- Holds apart the inner rings of two taper roller bearings, mounted back to back on a rotating hub.
- Hub diameter at the bearings: 80.012 mm.
- Taking the lower ring's inner face as zero, the upper ring's face lies nominally at 46 mm.
- Each ring offers a flat face from 80 to 95 mm across; outside that the roller cages turn.
- A lock nut clamps the whole stack. The outer rings are held apart separately, and the bearings need 0.02 mm of preload.
- Speed up to 1,500 rpm; the bearings share a sideways gear load of about 9 kN. Greased.
- One per head, 60 heads a year.

Length is what matters here: with the bearings back to back, a shorter inner spacer means more preload. Its finished length is 46 mm nominal, ground to suit each pair until the preload is 0.02. Turn it to 47 mm first, since grinding only shortens it: at normal tolerances each bearing may be 0.2 mm wider overall and its inner ring 0.15 mm narrower, so a pair can need 2 × 0.35 = 0.7 mm more than nominal. Both faces are ground parallel, since a wedge would tilt the rings.

The 80.1 mm bore slides over the hub without fighting the bearings for location. At 92 mm outside, the wall is 6 mm: it bears on most of each ring's face yet stays inside 95, clear of the cages. Its 1,600 mm² section keeps it stiff under the nut.

C45 is strong enough for plain compression and grinds well, so a turned ring needs no hardening. Edges are chamfered 0.5 to seat without burrs.

The model, in CadQuery:

```python
"""Hub spacer. Ground to give the bearings 0.02 of preload"""

import cadquery as cq

SLIP = 0.1  # spacers on their shafts
B30216 = (80, 140, 28.25, 14, 21)  # taper rollers
B30216_RING_W = (26, 22)
HUB_COLLAR_Z = 150
HUB_NUT_Z = 248
HUB_SPACER_Z = (HUB_COLLAR_Z + B30216_RING_W[0], HUB_NUT_Z - B30216_RING_W[0])
HUB_SPACER_D = 92


def span(pair):
    return pair[1] - pair[0]


inside = B30216[0] + SLIP
outside = HUB_SPACER_D
height = span(HUB_SPACER_Z)
edge = 0.5

result = (
    cq.Workplane("XY")
    .circle(outside / 2)
    .circle(inside / 2)
    .extrude(height)
    .edges("%CIRCLE")
    .chamfer(edge)
)
```
